An automaton's left upper arm should look like dark wood, but a brass plate inside it does the work. This cover gives the arm its shape. 400 a year, dry rooms, no drive load.

Datum: the lift pin's axis; x out along the arm, z up, y toward the tail from the plate's mid-plane.
- Plate: 1.6 mm thick, z = 1 to 5, ending at x = 32; tapped M1.6 at (13.5, 3); between x = 14.7 and 22.3 its lug for the drive wire hangs down to z = −6.5
- Elbow pin: Ø2 × 8, along y at (30, 3), steadied by this piece
- Tongue of the lower flipper: 2.5 mm thick, y = 0.85 to 3.35, swings about the elbow pin
- Elbow link: y = 3.5 to 4.5; needs clear space below z = 1.5
- Link's outer pivot: screw head Ø2.4 reaching y = 5.45; moves between (26, −1.5) and (29.6, −3)
- The shell's rim passes close over the inner top edge when the arm is raised

A cover that drops over the plate from above hides it, all but the wire lug, and can be cut with plain cutters, so I rout it from walnut in three set-ups. Most of the elbow link shows below it too.

It runs from x = 10.5 to 34.3 and is 8.9 mm across. The slots are stepped from below: 1.7 mm wide for the plate, wider beyond x = 25 for the tongue, and a shallow one up to z = 1.5 for the link. Cutting only what each neighbour needs keeps a 1.6 mm front wall, a 1.1 mm wall behind the link and up to 2 mm of wood over the plate. At the corner of the plate's slot the rounded top edge leaves 0.9 mm. At the inner end the chamfer leaves 0.5 mm over the plate's slot: that lip can chip. The thinnest wood, 0.48 mm, is between the link's slot and the pin's hole above it; under the screw's hole there is 0.65 mm.

A round notch of 2.8 mm radius in the lower edge clears the link's outer pivot, whose head stands out further than the slot. The inner top edge is chamfered 1.5 mm to pass under the shell's rim, and the long top edges are rounded R4.

An M1.6 screw holds the inner end. The elbow pin, glued in a Ø2.05 hole, holds the outer one.

CAD program (FreeCAD, mm):

```python
"""Left sleeve."""

import math

import FreeCAD as App
import Part
from FreeCAD import Vector

LEFT = -1
M16_HOLE = 1.7
SIDE_PLAY = 0.1
ELBOW = (30, 3)
SLEEVE_SCREW_X = 13.5
CORE_T = 1.6
ELBOW_PIN = (2, 8)
TONGUE_T = 2.5
TONGUE_Y = (CORE_T + TONGUE_T) / 2 + SIDE_PLAY / 2
SLEEVE_X, SLEEVE_Y, SLEEVE_Z, SLEEVE_EDGE, SLEEVE_NOSE = (10.5, 34.3), (-2.5, 6.4), (-1.3, 7.2), 4, 4.3
SLEEVE_NOTCH = ((26.5, -2.2), 2.8)
SLEEVE_HEEL = 1.5
SLEEVE_SLOTS = [(5, -CORE_T / 2 - SIDE_PLAY, CORE_T / 2, 5.2), (25, -CORE_T / 2, TONGUE_Y + TONGUE_T / 2 + 0.3, 5.2),
                (5, -CORE_T / 2, 5.3, 1.5)]  # for core, tongue and elbow link: start, front, back, roof
GLUE = 0.05


def sleeve_outline(y):
    (x0, x1), (z0, z1) = SLEEVE_X, SLEEVE_Z
    (notch_x, notch_z), notch_r = SLEEVE_NOTCH
    notch_half = math.sqrt(notch_r**2 - (z0 - notch_z)**2)
    nose_x, nose_z = x1 - SLEEVE_NOSE, z0 + SLEEVE_NOSE
    nose_mid = SLEEVE_NOSE * math.sqrt(0.5)

    notch_start = Vector(notch_x - notch_half, y, z0)
    notch_end = Vector(notch_x + notch_half, y, z0)
    nose_start = Vector(nose_x, y, z0)
    nose_end = Vector(x1, y, nose_z)
    notch = Part.Arc(notch_start, Vector(notch_x, y, notch_z + notch_r), notch_end).toShape()
    nose = Part.Arc(nose_start, Vector(nose_x + nose_mid, y, nose_z - nose_mid), nose_end).toShape()
    rest = Part.makePolygon([
        nose_end,
        Vector(x1, y, z1),
        Vector(x0 + SLEEVE_HEEL, y, z1),  # passes under the shell's rim
        Vector(x0, y, z1 - SLEEVE_HEEL),
        Vector(x0, y, z0),
        notch_start,
    ])
    bottom = Part.makeLine(notch_end, nose_start)
    return Part.Face(Part.Wire([notch, bottom, nose] + rest.Edges))


def left_sleeve():
    y0, y1 = SLEEVE_Y
    sleeve = sleeve_outline(y1).extrude(Vector(0, y0 - y1, 0))
    top_edges = [e for e in sleeve.Edges
                 if e.BoundBox.ZMin > SLEEVE_Z[1] - 0.01 and e.BoundBox.XLength > 1]
    sleeve = sleeve.makeFillet(SLEEVE_EDGE, top_edges)
    for start, front, back, roof in SLEEVE_SLOTS:
        slot = Part.makeBox(35, back - front, 10, Vector(start, front, roof - 10))
        slot = slot.makeFillet(0.75, [e for e in slot.Edges if e.BoundBox.ZLength > 9])
        sleeve = sleeve.cut(slot).removeSplitter()
    across = Vector(0, LEFT, 0)
    sleeve = sleeve.cut(Part.makeCylinder((ELBOW_PIN[0] + GLUE) / 2, y1 - y0,
                                          Vector(ELBOW[0], y1, ELBOW[1]), across))
    sleeve = sleeve.cut(Part.makeCylinder(M16_HOLE / 2, y1 - y0,
                                          Vector(SLEEVE_SCREW_X, y1, ELBOW[1]), across))
    return sleeve.removeSplitter()


result = left_sleeve()
Part.show(result)
```
